Each end of a roller conveyor stands on two legs that need tying together. One design should serve in three places: low down at both ends, and at the top of one.

The legs are channels folded from 3 mm steel, 195 mm wide outside and 188.9 mm inside, with 40 mm flanges that face each other across the conveyor. Over the legs' outer faces it is 1,420 mm. The inside bends have a 3 mm radius. The tie is welded between the flanges.

In the low position, a levelling foot pushes up under the tie with 2 kN, 640 mm either side of its middle, through a 170 x 110 mm pad, the 170 mm lying across the tie. One low tie also carries a 20 kg gearmotor on top, 530 mm from the middle, so the top must be flat.

120 pieces a year, painted with the frame.

I use a channel folded from 3 mm S235 sheet, laid with its web on top. The web gives the motor a flat seat, and the pad fits underneath between the flanges.

The web is 188.9 mm wide, so the channel nests between the legs' flanges and can be welded along them for 34 mm at each end. It is 1,407.8 mm long and stops 3 mm short of each leg's web, which keeps it out of the legs' inside bends.

The 48 mm flanges carry the bending. They raise the section modulus from about 290 mm³ for the flat web to about 3,900 mm³. A foot pushes up 70 mm from the leg's outer face, so the stress is 2,000 N x 70 mm / 3,900 mm³ = 36 MPa.

There are no holes, so the same piece fits all three places.

CAD program (FreeCAD, mm):

```python
"""Stand channel, drawn upside down: its web lies at the bottom, on z = 0, and its flanges point up."""

import FreeCAD as App
import Part
from FreeCAD import Vector

sheet_t = 3.04
conveyor_w = 1420
stand_w = 195
channel_size = (conveyor_w - 4 * sheet_t, stand_w - 2 * sheet_t, 48)


def rounded_block(length, width, bottom, top, r):
    """Block along x, centred on the z axis, with its two long bottom edges rounded."""
    block = Part.makeBox(length, width, top - bottom, Vector(-length / 2, -width / 2, bottom))
    edges = [
        e for e in block.Edges
        if abs(e.CenterOfMass.x) < 1e-6 and abs(e.CenterOfMass.z - bottom) < 1e-6
    ]
    return block.makeFillet(r, edges)


def channel(length, web, leg, t):
    """Sheet folded to a U along x: the web lies on z = 0, the inside radius is one thickness."""
    outside = rounded_block(length, web, 0, leg, 2 * t)
    inside = rounded_block(length, web - 2 * t, t, leg, t)
    return outside.cut(inside)


result = channel(*channel_size, sheet_t)
Part.show(result)
```
